A catamaran's crossbeam ends in a metal knee, which must be carried above the hull's deck. Datum: deck top on the pylon's axis; x across the hull, y along it, z up.

- Deck: level, 177 mm wide on top, with 22 mm edge rounding and sides leaning 3°. It narrows towards +y by about 0.1 mm per mm.
- Four 4.8 × 19 screws come up through the 4 mm deck at x ±52, y ±28.
- The knee's spigot is 40 (x) by 52 (y) with round ends, and 100 long. It points down from a shoulder at z = 180, which is an oval of 50 × 62 with a 3 mm root radius.
- The spigot is hollow, and water runs down it.
- Load: 300 N m about y, when the boat is lifted by one hull.
- Sun, spray and brackish water.
- 12 a year.

The moment enters through a slim neck and must leave through a thin deck, so the piece flares from 50 × 62 mm to a foot about 198 × 190 mm. Powder-printed PA12 gives this shape at twelve a year without tooling. It is built lying down, so that bending runs along the layers.

Round the spigot the neck is solid. The moment passes by side pressure: 6 × 300,000 / (52 × 100²) = 3.5 MPa at the ends. Below the spigot's tip the section is about 96 × 98 mm, so a 5 mm wall is enough: 300,000 / 31,000 ≈ 10 MPa, against about 48.

The well is 0.18 mm larger all round for epoxy. It opens into the hollow foot, where two half-round drains in the sole's underside, 6 mm wide and 3 mm high, let the water out along the deck. The foot is cut to the narrowing deck and laps about 30 mm down its sides. Four bosses take the screws, and a 6 mm sole spreads the bond.

The part in CadQuery (millimetres):

```python
"""Mirrored pylon. Port aft and starboard forward. z = 0 is the seam between hull shell and deck, 88 under the deck's top."""

import math
import cadquery as cq

HULL_BEAM = 220
SEAM_Z = 290
HULL_DRAFT = math.tan(math.radians(3))
BODY_R = 13800  # the seam in plan: an arc from the bow
DECK_HIGH = 88
DECK_EDGE_R = 22
BOND = 0.1
PYLON_Y = 680  # pylons, crossbeams and bulkheads, forward and aft
BEAM_Z = SEAM_Z + 312
ELBOW_R = 44
NECK_TOP = BEAM_Z - SEAM_Z - ELBOW_R
FOOT = [(52, 85, 80), (64, 99, 94), (76, 99, 95), (90, 92, 88), (108, 81, 74), (135, 66, 61), (165, 49, 50), (198, 33, 39), (230, 26, 33), (NECK_TOP, 25, 31)]  # z, half sizes across and along
FOOT_FULL, PYLON_WALL, SOLE_T = 2.4, 5, 6
SPIGOT, SPIGOT_DEPTH, SPIGOT_ROOT_R, SPIGOT_BOND = (52, 40), 100, 3, 0.18  # the knee's, in the pylon: along and across the hull, depth, radius at the shoulder, glue line
SPIGOT_Z = NECK_TOP - SPIGOT_DEPTH
VAULT_R = 8  # the neck is solid round the spigot's well, and blends into the foot's wall under it
SOLE_OPENING, DRAIN_D, PYLON_SCREWS = (72, 112), 6, [(x, y) for x in (-52, 52) for y in (-28, 28)]


def fair(rows, s):
    """The other columns at s, on smooth curves that never overshoot the rows."""
    k = min(max(sum(r[0] <= s for r in rows) - 1, 0), len(rows) - 2)
    rate = lambda i: [(v - u) / (rows[i + 1][0] - rows[i][0]) for u, v in zip(rows[i], rows[i + 1])]
    slope = lambda i: [2 * p * q / (p + q) if p * q > 0 else 0 for p, q in zip(rate(max(i - 1, 0)), rate(min(i, len(rows) - 2)))]
    h = rows[k + 1][0] - rows[k][0]
    t = (s - rows[k][0]) / h
    return [(1 - t) ** 2 * ((1 + 2 * t) * a + t * h * p) + t * t * ((3 - 2 * t) * b + (t - 1) * h * q) for a, b, p, q in zip(rows[k], rows[k + 1], slope(k), slope(k + 1))][1:]


def deck_section(y):
    """The deck's section at y from the pylon's middle, with the glue line, closed along the seam."""
    half = HULL_BEAM / 2 - BODY_R + math.sqrt((BODY_R + BOND) ** 2 - (y - PYLON_Y) ** 2)
    high, edge = DECK_HIGH + BOND, DECK_EDGE_R + BOND
    top, turn = half - high * HULL_DRAFT, half - (high - edge) * HULL_DRAFT
    pull = 4 * 0.72 / (3 * (1 + 0.72))  # fullness of the deck's edge
    a = (turn + pull * (top - turn), high - edge + pull * edge)
    b = (top - edge + pull * edge, high)
    return (
        cq.Workplane("XZ", origin=(0, y, 0))
        .moveTo(half, 0)
        .lineTo(turn, high - edge)
        .bezier([a, b, (top - edge, high)], includeCurrent=True)
        .lineTo(edge - top, high)
        .bezier([(-b[0], b[1]), (-a[0], a[1]), (-turn, high - edge)], includeCurrent=True)
        .lineTo(-half, 0)
        .close()
        .val()
    )


def oval(a, b, z, full=2):
    """A closed curve of half sizes a and b: an ellipse, or fuller."""
    shape = lambda v: math.copysign(abs(v) ** (2 / full), v)
    points = [cq.Vector(a * shape(round(math.cos(k * math.pi / 8), 9)), b * shape(round(math.sin(k * math.pi / 8), 9)), z) for k in range(16)]
    return cq.Wire.assembleEdges([cq.Edge.makeSpline(points, periodic=True, parameters=[float(k) for k in range(17)])])


def pylon_body(bottom, wall):
    """A flared foot and a streamlined neck. With wall: the room inside."""
    heights = [bottom + (NECK_TOP - bottom) * k / 18 for k in range(19)]
    sections = [oval(*(v - wall for v in fair(FOOT, z)), z, 2 + (FOOT_FULL - 2) * (NECK_TOP - z) / (NECK_TOP - FOOT[0][0])) for z in heights]
    return cq.Workplane(obj=cq.Solid.makeLoft(sections))


# Port forward and starboard aft.
sole = DECK_HIGH + SOLE_T

room = (
    pylon_body(sole, PYLON_WALL)
    .cut(cq.Workplane(origin=(0, 0, SPIGOT_Z)).box(300, 300, 2 * SPIGOT_DEPTH, centered=(True, True, False)))
    .faces(">Z")
    .edges()
    .fillet(VAULT_R)
)

# Its two flats clock the knee.
well = (
    cq.Workplane(origin=(0, 0, SPIGOT_Z))
    .slot2D(SPIGOT[0] + 2 * SPIGOT_BOND, SPIGOT[1] + 2 * SPIGOT_BOND, 90)
    .extrude(SPIGOT_DEPTH)
)

pylon = (
    pylon_body(FOOT[0][0], 0)
    .cut(room)
    .cut(well)
    .faces(">Z")
    .edges("%LINE or %CIRCLE")
    .fillet(SPIGOT_ROOT_R)
)

# screw bosses
pylon = pylon.union(cq.Workplane(origin=(0, 0, sole - 1)).pushPoints(PYLON_SCREWS).circle(6).extrude(13))

deck = cq.Workplane(obj=cq.Solid.makeLoft([deck_section(y) for y in range(-120, 121, 40)]))
pylon = pylon.cut(deck)

opening = (
    cq.Workplane(origin=(0, 0, DECK_HIGH - 1))
    .rect(*SOLE_OPENING)
    .extrude(SOLE_T + 2)
    .edges("|Z")
    .fillet(14)
)
pylon = pylon.cut(opening)

# drains, fore and aft
pylon = pylon.cut(cq.Workplane("XZ", origin=(0, 0, DECK_HIGH)).circle(DRAIN_D / 2).extrude(HULL_BEAM / 2, both=True))

pylon = pylon.cut(cq.Workplane(origin=(0, 0, DECK_HIGH - 1)).pushPoints(PYLON_SCREWS).circle(1.9).extrude(17))

result = pylon.mirror("XZ")
```
